Each 10 kV bushing of an oil-filled transformer has a conductor through its hollow porcelain. Heights are from the tank cover's top face.
- Current: 28.9 A, and 720 A for 2 s in a fault.
- Rubber seals grip a 12 mm diameter at 164 to 168 mm and at 191 to 195 mm.
- A collar of 12.15 mm bore is brazed on from 152 to 164 mm.
- Top: an M12 nut bears at 207.5 mm. Washers and a second nut follow, to 224.5 mm, plus the customer's M12 lug.
- Bottom: an M12 cable lug with its nuts and washers fills -57.5 to -76 mm.
- Air trapped in the porcelain must escape past the upper seal when the top nut is slackened and the conductor pushed down 7 mm. In its normal place it seals.
- Oil up to 100 °C below, rain above.
- 1800 a year.

The M12 terminals and the seals set a 12 mm rod. Even in brass the current is no burden: 28.9 A over about 80 mm² of threaded section is 0.4 A/mm². I therefore chose free-cutting C360, turned from drawn rod and tinned once the collar is brazed on.

The rod runs from -79 to 245 mm. Its threads stop at -56 and 204 mm, so both seals grip a plain shank, where a thread would give the oil a spiral way out. The upper end leaves 20 mm beyond the second nut for the customer's lug.

For venting, a groove 2 mm wide runs from 197 to 220 mm. Normally it starts 2 mm above the upper seal. Pushed down 7 mm, it reaches from 190 to 213 mm and bridges the seal, so the air gets out. It is 1.5 mm deep, which is deeper than the M12 thread, so it stays open along the threaded length.

The part in FreeCAD (millimetres):

```python
"""HV rod."""

import FreeCAD as App
import Part
from FreeCAD import Vector

UNDERCUT = {0.7: 0.55, 1: 0.8, 1.5: 1.15, 1.75: 1.3, 2: 1.5, 2.5: 1.8}
HV_ROD_D = 12
HV_ROD_PITCH = 1.75
HV_ROD_Z = (-79, 245)
HV_VENT_W, HV_VENT_DEPTH, HV_VENT_Z = 2, 1.5, (197, 220)


def stud(d, pitch, bottom, top):
    """A drawn rod with a thread at each end."""
    rod = Part.makeCylinder(d / 2, top - bottom, Vector(0, 0, bottom))
    ends = [e for e in rod.Edges if isinstance(e.Curve, Part.Circle)]
    return rod.makeChamfer(UNDERCUT[pitch], ends)


def upright_slot(width, low, high, y):
    """The face of a slot along z, in the plane at that y."""
    r = width / 2
    a, b = Vector(-r, y, low + r), Vector(-r, y, high - r)
    c, d = Vector(r, y, high - r), Vector(r, y, low + r)
    return Part.Face(Part.Wire([
        Part.LineSegment(a, b).toShape(),
        Part.Arc(b, Vector(0, y, high), c).toShape(),
        Part.LineSegment(c, d).toShape(),
        Part.Arc(d, Vector(0, y, low), a).toShape(),
    ]))


# The bushing fills under vacuum with the tank. To vent it later, oil is pumped in at the drain, the nut is slackened
# and the rod pushed down until its groove bridges the upper seal
rod, (low, high) = stud(HV_ROD_D, HV_ROD_PITCH, *HV_ROD_Z), HV_VENT_Z  # stud M12
floor = upright_slot(HV_VENT_W, low, high, HV_ROD_D / 2 - HV_VENT_DEPTH)
vent = floor.extrude(Vector(0, 2 * HV_VENT_DEPTH, 0))  # runs out past the rod

result = rod.cut(vent)
Part.show(result)
```
